In the height adjustment of a mower's cutting deck, two parallel cranks must turn as one, so that the deck cannot roll to one side. They are 3 mm stainless plates with 70 mm between their inner faces; the tie joins them 45 mm from their common pivot, where they are 26 mm deep and can be cut to fit it. If one side jams, the actuator's 600 N on a 36 mm lever must pass from one crank to the other, 21.6 N·m. Wet clippings cover everything, and 2,000 ties are used a year.

The load is mostly twist, which a round tube carries with the least metal. I saw it from stock stainless 304 tube, 16 mm across with a 2 mm wall, so it welds to the stainless cranks and needs no paint.

The section resists twist with 550 mm³, so 21.6 N·m makes about 39 MPa. Stiffness matters more: over 70 mm the tube twists by about 0.26°, which is some 0.6 mm at the end of a 125 mm crank.

At 16 mm it leaves 5 mm of crank above and below the hole. The length is 76 mm, so each end passes through its plate and finishes flush outside, where the weld is easy to reach. Square ends are enough, because the plates sit on the tube's outside and not on its ends.

The model, in CadQuery:

```python
"""Link tie."""

import cadquery as cq

LINK_T = 3
LINK_X = 35
TIE_D = 16
TIE_WALL = 2

TIE_HALF = LINK_X + LINK_T

tube = (
    cq.Workplane("XY")
    .circle(TIE_D / 2)
    .circle(TIE_D / 2 - TIE_WALL)
    .extrude(TIE_HALF, both=True)
)

result = tube
```
